This part joins the two crossed ankle servos of a 1.22 kg fighting robot. 1,000 are needed a year.

Datum: middle of the upper servo's case, z up.
- Upper servo: 45 mm along x, 24 along z, faces at y = ±14. Its M2 nuts for this part are at x = ±19.5, z = -9, on seats at y = ±12, sunk into the case and clear for 3.3 mm round each nut.
- Lower servo: axis along x at y = 12.5, z = -33.5. Its two discs face outward at x = ±19, are 19 mm across, and have four M2 holes on a 14 mm circle and a centre screw that must stay reachable.
- The lower case is 24 mm thick with 3 mm corners. It reaches 35 mm from its axis toward -y and 10 mm the other way. Its long end rises 9° and drops 60°.
- Either servo can stall at 1.2 N m. One disc alone carries the lower one's torque.
- Indoor use, with repeated falls.

The two servos lie crosswise, so one blank can serve both: two lips fold up to the upper case and two arms fold down to the discs. I use 5052-H32 sheet, 1.2 mm thick, laser cut and folded, with the piece turned over between the lips and the arms.

The base's underside is at z = -17, which is 16.5 mm above the lower axis. The short end's rounded corner sweeps 14.4 mm, so it passes. At 9° the long end comes within a millimetre of the base, so the base can hardly be lower.

Each lip has ears of 2.8 mm radius that fit the sunk seats. Between them its edge stays 0.3 mm below the case. The arms slant to reach the axis 12.5 mm off centre. They are 19.2 mm wide at the root. Taken as a long strip, the fold there twists at 3 x 1200/(19.2 x 1.2²) = 130 MPa at stall, above the sheet's shear yield of about 110. It is short, so I expect less, but it must be tested. An 8.5 mm opening in each eye leaves the centre screw reachable.

The part in CadQuery (millimetres):

```python
"""Ankle bracket."""

import math
import cadquery as cq

T = 1.2  # sheet thickness
BEND_R = 1.2  # inside
BEND = T + BEND_R  # from an outer face to the start of its bend
RELIEF_PAST = 0.6
M2_CLEAR = 2.2
CASE_W = 24
SEAT = 12
NUT_X = (-7, 32)
NUT_Y = 9
NUT_PITCH, NUT_MID = NUT_X[1] - NUT_X[0], sum(NUT_X) / 2
EAR_R = 2.8
EAR_ROOT = 0.6
SKIRT = 0.3
SPAN = 38
HALF, OUTER = SPAN / 2, SPAN / 2 + T
PCD_R = 7
EYE_HOLE = 8.5
EYE_R = 9.5
ANKLE_DROP = 33.5
ANKLE_BASE = 17
ARM_HALF = 9.6


def folded(plane, outer, face, way):
    """The section of a strip that is bent at both ends, up (way = 1) or down (way = -1)."""
    flat, end = outer - BEND, face + way * BEND
    diagonal = math.sqrt(0.5)

    def middle(side, radius):
        return side * (flat + radius * diagonal), end - way * radius * diagonal

    return (
        plane.moveTo(-flat, face)
        .lineTo(flat, face)
        .threePointArc(middle(1, BEND), (outer, end))
        .lineTo(outer - T, end)
        .threePointArc(middle(1, BEND_R), (flat, face + way * T))
        .lineTo(-flat, face + way * T)
        .threePointArc(middle(-1, BEND_R), (T - outer, end))
        .lineTo(-outer, end)
        .threePointArc(middle(-1, BEND), (-flat, face))
        .close()
    )


def side_lip(y, base):
    """The lip for a servo's long side, on a base whose underside lies that far below the servo's axis."""
    nut, foot, edge = NUT_PITCH / 2, BEND - base, -CASE_W / 2 - SKIRT
    outside, inside = nut + EAR_R, nut - EAR_R
    return (
        cq.Workplane("XZ", origin=(0, y, 0))
        .moveTo(-outside, foot)
        .lineTo(outside, foot)
        .lineTo(outside, -NUT_Y)
        .threePointArc((nut, EAR_R - NUT_Y), (inside, -NUT_Y))
        .lineTo(inside, edge + EAR_ROOT)
        .tangentArcPoint((inside - EAR_ROOT, edge), relative=False)
        .lineTo(EAR_ROOT - inside, edge)
        .tangentArcPoint((-inside, edge + EAR_ROOT), relative=False)
        .lineTo(-inside, -NUT_Y)
        .threePointArc((-nut, EAR_R - NUT_Y), (-outside, -NUT_Y))
        .close()
        .pushPoints([(-nut, -NUT_Y), (nut, -NUT_Y)])
        .circle(M2_CLEAR / 2)
        .extrude(T)
    )


def touch(point, centre, side):
    """Where a line from the point touches the eye's round, anticlockwise (side = 1) or clockwise (side = -1) of the point."""
    dx, dy = point[0] - centre[0], point[1] - centre[1]
    angle = math.atan2(dy, dx) + side * math.acos(EYE_R / math.hypot(dx, dy))
    return centre[0] + EYE_R * math.cos(angle), centre[1] + EYE_R * math.sin(angle)


def arm(x, shoulder, centre):
    """An arm with the opening and the screw holes for a servo's disc."""
    corner, neck = (-ARM_HALF, shoulder), (ARM_HALF, shoulder - 2.5)
    return (
        cq.Workplane("YZ", origin=(x, 0, 0))
        .moveTo(ARM_HALF, shoulder)
        .lineTo(*corner)
        .lineTo(*touch(corner, centre, 1))
        .threePointArc((centre[0], centre[1] - EYE_R), touch(neck, centre, -1))
        .lineTo(*neck)
        .close()
        .center(*centre)
        .circle(EYE_HOLE / 2)
        .polarArray(PCD_R, 0, 360, 4)
        .circle(M2_CLEAR / 2)
        .extrude(T)
    )


base = ANKLE_BASE
drop = ANKLE_DROP
offset = NUT_MID

half, root = NUT_PITCH / 2 + EAR_R, OUTER - BEND
flat, shoulder = SEAT - BEND_R, -base - BEND_R

bracket = folded(cq.Workplane("YZ", origin=(-half, 0, 0)), SEAT + T, -base, 1).extrude(2 * half)

relief = root - RELIEF_PAST
bracket = bracket.cut(
    cq.Workplane("XY", origin=(0, 0, -base))
    .pushPoints([(-(relief + half) / 2, 0), ((relief + half) / 2, 0)])
    .rect(half - relief, 2 * flat)
    .extrude(T)
)

bracket = bracket.union(
    folded(cq.Workplane("XZ", origin=(0, ARM_HALF, 0)), OUTER, T - base, -1).extrude(2 * ARM_HALF)
)

for y in (-SEAT, SEAT + T):
    bracket = bracket.union(side_lip(y, base))

for x in (HALF, -OUTER):
    bracket = bracket.union(arm(x, shoulder, (offset, -drop)))

result = bracket
```
